On top of each rotor of a toy drone, one small piece spreads the force of the propeller's screw over the hub and holds a decorative spinner that users pull off by hand to change a propeller. Heights are from the hub's top.
The screw is M2 × 6 with a head 4 mm across and 1.6 mm high. The threaded shaft end lies 1.5 mm below the hub's top, and the screw needs 3 mm of thread there. The spinner's bore is 9.9 mm wide and 11.7 mm high. Two ribs in it, 5.5 mm wide, narrow it to 9.4 mm at height 6.15, and fall back above. The rotor lifts 2.9 N and turns at 5,000 rpm, outdoors. Volume is 200,000 a year.

The spinner comes off again and again, so the snap must spring without tiring. I choose acetal, moulded.

The floor is 1.5 mm thick. Of the screw's 6 mm, 1.5 goes through it and 1.5 through the hub's web, which leaves the 3 mm of thread asked for. The hole is 2.3 mm.

From the floor, a thin cup 9.4 mm across rises to 7.4 mm, and two crossing slots part it into four fingers. Each has a barb that stands 0.24 mm proud at height 6.5, just above the narrowest point of the spinner's ribs. A finger is about 0.9 mm thick and 5 mm long up to its barb. Counted as a flat strip it strains by 1.5 × 0.9 × 0.24/5² = 1.3%, and somewhat more because it is curved, which acetal stands. Both sides of the barb slope, so the spinner pushes on and pulls off. The slots widen upward by 3 degrees, to release from the mould.

The model, in build123d:

```python
"""Propeller retainer."""

import math
from build123d import *

DRAFT = 0.7
SHUT_DRAFT = 3
CLEAR = 2.3
RETAINER_D, RETAINER_HIGH, RETAINER_FLOOR, RETAINER_SLOT = 9.4, 7.4, 1.5, 2.4
SNAP_Z = 6.5
SNAP_DEEP = 0.24
SNAP_RAMP = 0.35


def tan(degrees):
    return math.tan(math.radians(degrees))


def pad(x, y, long, wide, r, root, tip, draft=DRAFT):
    """A rib, pad or pocket along z, long by wide at its tip, with corners of radius r."""
    grow = abs(tip - root) * tan(draft)
    long, wide, radius = long + 2 * grow, wide + 2 * grow, r + grow
    with BuildPart() as part:
        with BuildSketch(Plane((x, y, root))):
            if 2 * radius > min(long, wide) - 1e-6:
                SlotOverall(max(long, wide), min(long, wide), rotation=90 * (wide > long))
            elif r:
                RectangleRounded(long, wide, radius)
            else:
                Rectangle(long, wide)
        face, way = part.pending_faces[0], Vector(0, 0, tip - root)
        add(Solid.extrude_taper(face if tip > root else -face, way, draft) if draft else Solid.extrude(face, way))
    return part.part.solid()


def turned(corners):
    """A body of revolution about z through (radius, height) corners."""
    return Solid.revolve(Face(Wire.make_polygon([(r, 0, z) for r, z in corners])), 360, Axis.Z)


def retainer_slots():
    return [pad(0, 0, 6 * RETAINER_D, RETAINER_SLOT, 0, RETAINER_HIGH, RETAINER_FLOOR, SHUT_DRAFT).rotate(Axis.Z, turn) for turn in (0, 90)]


r, barb = RETAINER_D / 2, RETAINER_D / 2 + SNAP_DEEP
with BuildPart() as retainer:
    add(turned([(CLEAR / 2, 0), (r - 0.07, 0), (r, SNAP_Z - SNAP_RAMP), (barb, SNAP_Z), (barb, SNAP_Z + 0.2), (r - 0.1, RETAINER_HIGH),
                (r - 0.85, RETAINER_HIGH), (r - 0.95, RETAINER_FLOOR), (CLEAR / 2, RETAINER_FLOOR)]))
    add(retainer_slots(), mode=Mode.SUBTRACT)

result = retainer.part
```
